Design the piece by which a pole-mounted breaker hangs from the eye bolts of its pole. It stands on a mild-steel channel above the breaker; there are two, 400 mm apart, so 6,000 a year.

- Stands on the channel's flat top, which is 192 mm wide from left to right.
- Two M12 cross bolts run from front to back, 52 mm to the left and right of the middle.
- On each bolt sits a sleeve, 22 mm outside, 13 mm bore and 32 mm long. The pole's eye hangs round the sleeve and needs free space under it.
- The nuts are pulled tight and must not bend the piece.
- Worst load, with the line pulling on one side of the breaker only: about 5 kN upward on one cross bolt.
- Open to the weather for its whole life.

Each cross bolt needs support at both ends with the eye between, so the piece is a U, open at the top. It is bent round a former from 4 mm S235 strip and galvanised together with the channel after welding.

The legs stand 32.3 mm apart inside, 0.3 mm more than a sleeve's length. At exactly 32 mm there is no room for the zinc: about 0.07 mm on each leg leaves 32 - 2 x 0.07 = 31.86 mm, and the sleeve jams. At 32.3 mm the zinc leaves 32.16 mm. A tightened nut closes this gap of only 0.16 mm, and the legs spring that far without taking a bend. The nut then clamps leg, sleeve and leg solid, and can't pull the legs any closer.

The piece is 138 mm long, which leaves 10.5 mm of steel beside each hole. The 13 mm holes are drilled through both legs after bending, so they line up whatever the bends do.

They sit 41 mm above the channel. Under the sleeve that leaves 41 - 11 - 4 = 26 mm for the eye.

The legs are 55 mm high, with 7.5 mm of steel over each hole. One leg takes half of the 5 kN, so this edge is sheared with 2,500 / (2 x 7.5 x 4) = 42 MPa.

The model, in build123d:

```python
"""Hanger clevis."""

import math
from build123d import *

def polar(radius, angle, centre=(0, 0)):
    return (centre[0] + radius * math.cos(math.radians(angle)), centre[1] + radius * math.sin(math.radians(angle)))


def heading(a, b):
    return math.degrees(math.atan2(b[1] - a[1], b[0] - a[0]))


SIDES = (-1, 1)
HANGER_T = 4
CLEVIS_LONG = 138
CLEVIS_WIDE = 40.3  # between the legs, a sleeve of 32 and 0.3 for the zinc
CLEVIS_HIGH = 55
CLEVIS_BOLT_X = 52
CLEVIS_BOLT_Z = 41
HANGER_SLEEVE = (22, 13)  # outside and bore


def outline(*corners, mode=Mode.ADD):
    """A polygon in the open sketch; a corner (x, y, r) is rounded to r."""
    points, path = [Vector(c[0], c[1]) for c in corners], []
    for k, corner in enumerate(corners):
        here = points[k]
        if len(corner) < 3 or not corner[2]:
            path.append([here])
            continue
        back, on = (points[k - 1] - here).normalized(), (points[(k + 1) % len(points)] - here).normalized()
        half = math.radians(back.get_angle(on)) / 2
        leg, sag = corner[2] / math.tan(half), corner[2] / math.sin(half) - corner[2]
        path.append([here + back * leg, here + (back + on).normalized() * sag, here + on * leg])
    edges = []
    for run, following in zip(path, path[1:] + path[:1]):
        if len(run) == 3:
            edges.append(Edge.make_three_point_arc(*run))
        if (following[0] - run[-1]).length > 1e-6:
            edges.append(Edge.make_line(run[-1], following[0]))
    add(Face(Wire(edges)), mode=mode)


def bent_strip(line, thickness, radius):
    """The section of a strip bent along its middle line, in the open sketch."""
    left, right = [], []
    for k, point in enumerate(line):
        before = heading(line[k - 1], point) if k else heading(point, line[1])
        turn = (heading(point, line[k + 1]) - before + 180) % 360 - 180 if k < len(line) - 1 else 0
        reach = thickness / 2 / math.cos(math.radians(turn / 2))
        left.append((*polar(reach, before + turn / 2 + 90, point), turn and radius + thickness * (turn < 0)))
        right.append((*polar(reach, before + turn / 2 - 90, point), turn and radius + thickness * (turn > 0)))
    outline(*right, *reversed(left))


def rod(d, start, direction, length, mode=Mode.ADD):
    with Locations(Location(Plane(start, z_dir=direction))):
        Cylinder(d / 2, length, align=(Align.CENTER, Align.CENTER, Align.MIN), mode=mode)


def drill(d, start, direction, depth):
    rod(d, start, direction, depth, Mode.SUBTRACT)


BACK = (0, 1, 0)

y = (CLEVIS_WIDE - HANGER_T) / 2
with BuildPart() as part:
    with BuildSketch(Plane.YZ):
        bent_strip([(-y, CLEVIS_HIGH), (-y, HANGER_T / 2), (y, HANGER_T / 2), (y, CLEVIS_HIGH)], HANGER_T, HANGER_T)
    extrude(amount=CLEVIS_LONG / 2, both=True)
    for s in SIDES:
        drill(HANGER_SLEEVE[1], (s * CLEVIS_BOLT_X, -CLEVIS_WIDE / 2, CLEVIS_BOLT_Z), BACK, CLEVIS_WIDE)

result = part.part
```
